- Job: the link between a leg's fork and a bearing block in a motion platform. It turns in the block, and the fork swings on a pin through its head.
- Datum: the pin's axis. The shaft lies square to it.
- Pin Ø12, in two lined bushes pressed in from both sides: Ø14 outside, 6 mm long, with flanges 1 mm thick. The fork's slot is 17.3 mm wide.
- The fork is 36 mm wide. It stands square to the shaft and leans up to 29° toward the block.
- Bearing inner rings, bore 17 mm, at 40 to 52 and 76 to 88 mm. A loose ring fills 37.5 to 40 mm; its bore has a 2 mm chamfer toward the pin.
- Lock nut M17 × 1, 13 mm long, from 88 mm.
- Load: 3.8 kN across the shaft at the pin, reversing.
- Needed: 720 a year.

Bending at the journal's root decides this piece. The root ends 39.5 mm from the pin, so 3,800 × 39.5 / (π × 17³ / 32) ≈ 311 MPa, and it reverses. I take 42CrMo4, hardened and tempered to 42 to 45 HRC after milling, and run the journal into its collar with a 2 mm fillet. The loose ring's chamfer clears it. Journal, fillet and collar face are ground in one plunge after hardening, and the M17 thread is turned then too, so that it runs true with the journal.

The hardening is for the root. Even with the fillet, the notch raises the stress about 1.6 times, to 1.6 × 311 ≈ 500 MPa. Bar as sold, about 30 HRC and 950 MPa tensile strength, endures only about 0.88 × 950 / 2 ≈ 420 MPa when ground: the root would be overstressed by nearly 20% and crack in time. At 42 HRC the tensile strength is about 1,330 MPa, and the ground root endures about 0.86 × 1,330 / 2 ≈ 570 MPa, over 10% more than it bears.

The shaft is turned, then the head is milled to an eye 15 mm wide. With both bush flanges that makes 17 mm, leaving 0.3 mm in the slot. The eye is Ø34, with a Ø14 bore that is bored to size after hardening.

The flats end 30 mm from the pin at the middle, and their shoulders fall back by 20° to each side. With the fork leaning 29°, that leaves over 5 mm to the collar; straight shoulders would leave about 1 mm. A relief behind the M17 thread lets the nut seat on the bearing.

The part in build123d (millimetres):

```python
"""Joint shaft. The pin's middle is the origin; the pin lies along y, the stem along z.

42CrMo4, hardened and tempered to 42 to 45 HRC after milling; journal, thread and eye bore are finished after that."""

import math
from build123d import *

LEAD_IN = 0.5
FINE_LEAD_IN = 0.7
FINE_RELIEF_W = 1.6
K5 = 0.005  # a ground journal over its bearing's bore
BLOCK_L = 48
JOINT_BEARING = (17, 40, 12)  # 7203: bore, outside, width
REACH = 40  # pin to the block's face
EYE_D, EYE_W, EYE_FLAT_END, COLLAR_END = 34, 15, 30, 37.5
EYE_SWEEP = 20  # the flats' shoulders fall back to each side, so that the fork swings past the collar
EYE_BORE = 14
SHAFT_FILLET = 2  # at the journal's root, ground with it
SHAFT_NUT = (17, 30, 24, 13, 4, 6)  # lock nut RN17: thread, outside, flats, length, and its set screw's thread and length
SHAFT_END = REACH + BLOCK_L + SHAFT_NUT[3]
CENTRE_HOLE_DEPTH = 3  # 60 degrees
DOWN = (Align.CENTER, Align.CENTER, Align.MAX)
C = LEAD_IN


def journal(bore, shoulder, nut, end):
    """From a shaft's end down: the lock nut's thread, its relief under the last bearing, and the journal."""
    neck, relief = bore - FINE_RELIEF_W, nut - FINE_RELIEF_W
    return [(bore, end, FINE_LEAD_IN), (bore, nut), (neck, nut), (neck, relief), (bore + K5, relief), (bore + K5, shoulder)]


SHAFT_STEM = [*journal(JOINT_BEARING[0], COLLAR_END, REACH + BLOCK_L, SHAFT_END), (EYE_D, COLLAR_END, C)]


def broken(points):
    """A closed profile as (radius, z) corners, with its chamfers cut."""
    corners = [Vector(p[0] / 2, p[1]) for p in points]
    out = []
    for k, (p, here) in enumerate(zip(points, corners)):
        if len(p) == 2:
            out.append(here)
        else:
            out += [here + (other - here).normalized() * p[2] for other in (corners[k - 1], corners[(k + 1) % len(corners)])]
    return [(v.X, v.Y) for v in out]


def half_section(*points):
    with BuildSketch(Plane.XZ) as section:
        with BuildLine():
            Polyline(*broken(points), close=True)
        make_face()
    return section.sketch


def seat(d, depth, through=False):
    """A bore with a lead-in, down from z = 0; a through bore has one at each end."""
    far = [(d, -depth + C), (d + 2 * C, -depth)] if through else [(d, -depth)]
    with BuildPart(mode=Mode.PRIVATE) as bore:
        revolve(half_section((0, 0), (d + 2 * C, 0), (d, -C), *far, (0, -depth)), Axis.Z)
    return bore.part


def eye_flat():
    """What is milled from each side of the eye: x across it, y along the stem."""
    back = EYE_FLAT_END + EYE_D * math.tan(math.radians(EYE_SWEEP))
    with BuildSketch() as flat:
        Polygon((-EYE_D, -EYE_D), (EYE_D, -EYE_D), (EYE_D, back), (0, EYE_FLAT_END), (-EYE_D, back), align=None)
    return flat.sketch


with BuildPart() as shaft:
    with BuildSketch(Plane.XZ):
        with BuildLine():
            Polyline((0, -EYE_D / 2), *broken([(0, SHAFT_END), *SHAFT_STEM, (EYE_D, 0)]))
            CenterArc((0, 0), EYE_D / 2, -90, 90)
        make_face()
    revolve(axis=Axis.Z)
    fillet(shaft.faces().filter_by(Plane.XY).sort_by(Axis.Z)[0].inner_wires()[0].edges(), SHAFT_FILLET)
    with Locations((0, 0, SHAFT_END)):
        Cone(0, CENTRE_HOLE_DEPTH * math.tan(math.radians(30)), CENTRE_HOLE_DEPTH, align=DOWN, mode=Mode.SUBTRACT)
    for way in (1, -1):
        extrude(Plane.XZ.offset(way * EYE_W / 2) * eye_flat(), way * EYE_D, mode=Mode.SUBTRACT)
    with Locations(Plane.XZ.offset(EYE_W / 2)):
        add(seat(EYE_BORE, EYE_W, through=True), mode=Mode.SUBTRACT)

result = shaft.part
```
